So that the driver can see ahead while the hand of a rover's arm points down, a 26 mm cube camera of 28 g, 24 mm deep, looks straight out from the side of the wrist block, just above its top edge. The holder mounts on that 42 mm wide face, which has two M3 threads 29 mm apart and 7 mm below the edge; the camera has an M3 thread in each side, 11 mm from its back and at mid-height, and its 4 mm lead leaves the back 9 mm to one side of the centre and 7 mm above it. A 32 mm motor rises from the block, 5 mm behind the face; the arm works in sun and dust, and one holder a year is needed.

At 28 g the load hardly counts, and a single piece with a deep square pocket is quickest to print. PETG stands the sun of a contest day.

The holder is a box, 36 by 34 mm and 28 mm deep, with a tab that runs down over the block's face. Box and tab share one flat back, 3 mm thick. Printed on that back, the pocket opens upward and needs no supports, and the tab's beads lie along the direction in which it bends.

The pocket is 26.4 mm square, so the camera slides in by hand, and 25 mm deep. Screws through both side walls, 4.8 mm thick, hold it. The box starts 2 mm above the block's edge, which leaves the tab's screws open to a driver from the front. A 7 mm hole in the back lets the lead out into the gap before the motor.

The model, in CadQuery:

```python
"""Camera holder. x runs outward from the block's face, and z upward from 20 mm below the block's top edge."""

import cadquery as cq

CLEAR = {3: 3.4, 4: 4.5, 5: 5.5, 6: 6.6, 8: 9}
WRIST_TOP = 20
EYE_BOX, EYE_AT, EYE_SCREWS, EYE_CUBE, EYE_LEAD = (28, 36, 34), 39, (-14.5, 14.5), 26, (9, 7)

EYE_HOLES = [(y, WRIST_TOP - 7) for y in EYE_SCREWS]

length, width, height = EYE_BOX
plate = cq.Workplane("XY", origin=(0, 0, WRIST_TOP - 13)).box(
    3, width, EYE_AT - WRIST_TOP + 13, centered=(False, True, False)
)
pocket = cq.Workplane("XY", origin=(3, 0, EYE_AT)).box(
    length, EYE_CUBE + 0.4, EYE_CUBE + 0.4, centered=(False, True, True)
)
screws = cq.Workplane("YZ").pushPoints(EYE_HOLES).circle(CLEAR[3] / 2).extrude(3)
cross_hole = cq.Workplane("XZ").moveTo(length / 2, EYE_AT).circle(CLEAR[3] / 2).extrude(width, both=True)
lead = cq.Workplane("YZ").moveTo(EYE_LEAD[0], EYE_AT + EYE_LEAD[1]).circle(7 / 2).extrude(3)  # for the lead

holder = (
    cq.Workplane("XY", origin=(0, 0, EYE_AT))
    .box(length, width, height, centered=(False, True, True))
    .union(plate)
    .cut(pocket)
    .cut(screws)
    .cut(cross_hole)
    .cut(lead)
)

result = holder
```
